Spray tank for a crop spraying helicopter. It hangs centred under the rotor mast, and must drain to the last of its 17 litres.

Datum: mast axis and ground; x to the aircraft's left, y to its tail, z up, in mm.

- Frame, leg clamps, wheels and leads reach down into its space: keep clear within x ±65, above z = 319.
- Legs ahead and behind: stay within y ±150.
- Hanging points: four 20 mm spigots at (±112, ±105), in a roof at z = 380. They carry 17 kg of liquid, which is 167 N, and the tank's own weight; three times that in a landing.
- Fillers: two 50 mm spigots at (±145, 0), in the same roof.
- Outlet and level sensor: 20 mm spigots at (0, ±19) in the floor. These fittings hang up to 32 below the floor and must stay 50 above ground.
- The pilot reads the level from the right side.
- Pesticides and liquid fertiliser.
- 300 a year.

The frame hangs into the tank's middle, so the shape is a saddle: two upper chambers astride a channel 176 mm wide at the roof, joined below z = 300. At 300 a year, rotational moulding makes this hollow body in one piece from one inexpensive mould. HDPE resists the chemicals and takes welded fittings.

Outside it measures 380 x 296 x 292 mm, which leaves 2 mm to the legs' limit at each end. Below the chambers, flat facets run down to a small floor at z = 88. The shallowest slopes at 35°, so liquid runs to the outlet; the fittings there end 56 mm above the ground.

Walls are 2.5 mm and the outer edges are rounded to 8 mm, because powder builds up poorly in sharp corners.

The channel's walls have 2° of draft, from 176 mm apart at the roof to 171 mm at their foot, because the cooling tank shrinks tight onto the metal there and upright walls would hold it in the mould. That still leaves 20 mm on either side of the frame's space. The 15 mm bevels in the channel's lower corners have their edges rounded to 8 mm; sharp ones would thin the wall and invite cracks.

All eight openings are cut after moulding to suit the spigots. Nine shallow grooves on the upright right flank mark 9 to 17 litres, and the undyed wall shows the level behind them. The top mark leaves 24 mm below the roof.

The model, in build123d:

```python
"""Tank."""

from functools import cache
from build123d import *

Z = Vector(0, 0, 1)
SIDES = (1, -1)
HANGER_Y = 105
TANK_CORNERS = [(182, 95, 372), (84, 140, 372), (182, 95, 236), (84, 140, 166), (28, 40, 96)]
TANK_ROUND, TANK_WALL, TANK_SLOT_HALF, TANK_SLOT_Z, TANK_TOP, TANK_SUMP = 8, 2.5, 88, 300, 380, 88
TANK_DRAFT = 2.5  # each wall of the channel leans in by this toward its foot, 2 degrees, to come off the mould
NECK_X = 145
FILLER_D = 50
TANK_NUT_X = 112
BOSS_Y = 19
BOSS_D = 20
LITRE_MARKS, MARK_L, MARK_W, MARK_DEPTH = (246, 256, 266, 276, 286, 296, 314, 335, 356), 30, 3, 0.4  # level scale on the right flank, 9 to 17 litres


def corners(size):
    return [(a * size[0] / 2, b * size[1] / 2) for a in SIDES for b in SIDES]


def mirrored(half):
    """A whole outline from its +X half."""
    return [*half, *[(-p[0], *p[1:]) for p in reversed(half) if p[0]]]


def on(at, along=Z, across=None):
    """The place at a point with its Z axis along a direction."""
    return Plane(origin=at, z_dir=along, x_dir=across).location


def outline(points):
    """A face through corners (x, y) or (x, y, radius)."""
    with BuildSketch(mode=Mode.PRIVATE) as face:
        flat = [p[:2] for p in points]
        anticlockwise = sum(a[0] * b[1] - b[0] * a[1] for a, b in zip(flat, flat[1:] + flat[:1])) > 0
        Polygon(*(flat if anticlockwise else flat[::-1]), align=None)
        for x, y, radius in (p for p in points if len(p) == 3):
            fillet(face.vertices().sort_by_distance((x, y, 0))[0], radius)
    return face.sketch


def boss(d, at, along, length, mode=Mode.ADD):
    with Locations(on(at, along)):
        Cylinder(d / 2, length, align=(Align.CENTER, Align.CENTER, Align.MIN), mode=mode)


def hole(d, at, along, depth):
    boss(d, at, along, depth, Mode.SUBTRACT)


@cache
def tank_body(inset=0.0):
    """A saddle on a faceted funnel."""
    half, floor = TANK_SLOT_HALF + TANK_ROUND, TANK_SLOT_Z - TANK_ROUND
    foot, bend = half - TANK_DRAFT, 2 * TANK_ROUND  # the offset leaves half of this radius outside
    with BuildPart(mode=Mode.PRIVATE) as body:
        ConvexPolyhedron([(a * x, b * y, z) for x, y, z in TANK_CORNERS for a in SIDES for b in SIDES], align=Align.NONE)
        extrude(Plane.XZ * outline(mirrored([(foot - 20, floor, bend), (foot, floor + 20, bend), (half, TANK_TOP)])), 200, both=True, mode=Mode.SUBTRACT)
        offset(amount=TANK_ROUND - inset, kind=Kind.ARC)
    return body.part


def tank_outside():
    flank = -TANK_CORNERS[0][0] - TANK_ROUND
    with BuildPart(mode=Mode.PRIVATE) as outside:
        add(tank_body())
        with BuildSketch(Plane.XZ), Locations(*[(flank, z) for z in LITRE_MARKS]):
            add(outline([(MARK_DEPTH, 0), (-MARK_DEPTH, MARK_W), (-MARK_DEPTH, -MARK_W)]))
        extrude(amount=-MARK_L, mode=Mode.SUBTRACT)
    return outside.part


with BuildPart() as tank:
    add(tank_outside())
    add(tank_body(TANK_WALL), mode=Mode.SUBTRACT)
    for s in SIDES:
        hole(FILLER_D, (s * NECK_X, 0, TANK_TOP), -Z, 5)
        hole(BOSS_D, (0, s * BOSS_Y, TANK_SUMP), Z, 4)
    for x, y in corners((2 * TANK_NUT_X, 2 * HANGER_Y)):
        hole(BOSS_D, (x, y, TANK_TOP), -Z, 5)

result = tank.part
```
